The barrel is the cylinder of a glider's low-pressure oil reservoir, in which a sealed piston moves slowly for thousands of strokes. Distances are from its foot, which rests on a base with a Ø129.9 spigot 10 high; an O-ring sits there between 2 and 6.8. The piston seals on a Ø130 bore and is 44 long. Its lower face travels from 10 to 108, where its top meets a flat cover that closes the barrel. A guide ring on the piston ends 39.7 above that lower face.

The oil stands only about 0.1 bar above the dry hull around it. Cables pass 72 mm from the axis. Forty a year.

Pressure hardly counts here: 0.01 MPa × 65 / 3 is 0.2 MPa in a 3 mm wall. The wall is there so that the tube stays round while it is bored and clamped. At Ø136 outside it leaves 4 mm to the cables.

The length follows from the stack: 10 of spigot, 98 of travel and 44 of piston make 152. Both mouths open to Ø132 to lead the seals in. At the foot the taper is 2 long and ends where the base's O-ring begins. At the top it is 3.5 long, gentler for the piston's seal, and starts at 148.5. The guide ring reaches 147.7 at full travel, so it never leaves the true bore.

I turn the barrel from aluminium tube stock, which wastes little metal. Hard anodising gives the sliding seal a surface that wears slowly.

The model, in CadQuery:

```python
"""Tank barrel."""

import cadquery as cq

TANK_R = 68
TANK_BORE_R = 65
BASE_SPIGOT = 10
OIL_STROKE = 38  # half the working stroke, from its middle down to the base: 0.5 litre
OIL_ROOM = 60  # from the same middle up to the cover: 0.80 litre. With the piston at that middle the glider's oil bladder, out in the sea, holds 0.52, so it is empty before the piston stops and the sea never loads the tank
PISTON_L = 44
BARREL_L = BASE_SPIGOT + OIL_STROKE + OIL_ROOM + PISTON_L

BARREL_INSIDE = [(TANK_BORE_R + 1, 0), (TANK_BORE_R, 2), (TANK_BORE_R, BARREL_L - 3.5), (TANK_BORE_R + 1, BARREL_L)]  # lead-ins for the base and the piston

barrel = (
    cq.Workplane("XZ")
    .polyline([(TANK_R, 0), (TANK_R, BARREL_L), *reversed(BARREL_INSIDE)])
    .close()
    .revolve(360, (0, 0, 0), (0, 1, 0))
)

result = barrel
```
